A palletizing robot's turret may turn 181° either way; this part then pushes a swinging lever on the fixed base against its end pad. Measured from the swing axis, the lever pivots at radius 496 mm, its tip reaches in to 378, and it is 25 mm thick. The part sits on a flat pad of the turret, level with the lever's underside within 2 mm, where the iron is 37 mm thick. The fixed stops, pads included, begin at radius 430. Behind the part the turret's drum rises, a round wall of radius 300. The drive can press with 9,800 N m, and an overrun may bring a single blow of 250 kN, after which inspection is allowed. 300 a year, in brick dust.

The nose must overlap the lever and still pass the fixed stops, so it ends at radius 425: 47 mm of overlap and 5 mm of air. I laser cut it from 25 mm heat-treated 42CrMo4 plate, as thick as the lever.

The drive's peak gives about 24 kN at the nose, which is easy. The blow decides the shape. Landing 7 mm inside the tip, 250 kN bends the section 39 mm further in, 58 mm wide, with 250,000 × 39 × 6 / (25 × 58.5²) = 680 MPa. That is close to yield, so the dog has to be inspected after any blow.

The foot spreads to 244 mm to set two Ø25 dowel holes 184 mm apart. The dowels take the side load; two M16 screws in 17.5 mm holes only clamp. Both dowels must bear at once, so their holes are drilled and reamed through dog and turret together.

The part in CadQuery (millimetres):

```python
"""Swivel dog."""

import cadquery as cq

CLEARANCE = {3: 3.4, 4: 4.5, 5: 5.5, 6: 6.6, 8: 9, 10: 11, 12: 13.5, 16: 17.5, 20: 22}

DOG_BOLTS = [(334, -40), (334, 40)]
DOG_DOWELS = [(316, -92), (316, 92)]
DOG_DOWEL = (25, 60)
DOG_THICK = 25
DOG_HALF = [(425, 12, 8), (361, 36, 30), (337, 122, 10), (280, 122, 6), (304, 40, 60)]  # (x, y, corner radius)
DOG_RIM = DOG_HALF + [(x, -y, r) for x, y, r in reversed(DOG_HALF)]

piece = cq.Workplane("XY").polyline([(x, y) for x, y, r in DOG_RIM]).close().extrude(DOG_THICK)
for x, y, r in DOG_RIM:
    piece = piece.edges(cq.selectors.NearestToPointSelector((x, y, DOG_THICK / 2))).fillet(r)

result = (
    piece.faces(">Z")
    .workplane(origin=(0, 0, 0))
    .pushPoints(DOG_BOLTS)
    .hole(CLEARANCE[16])
    .faces(">Z")
    .workplane(origin=(0, 0, 0))
    .pushPoints(DOG_DOWELS)
    .hole(DOG_DOWEL[0])
)
```
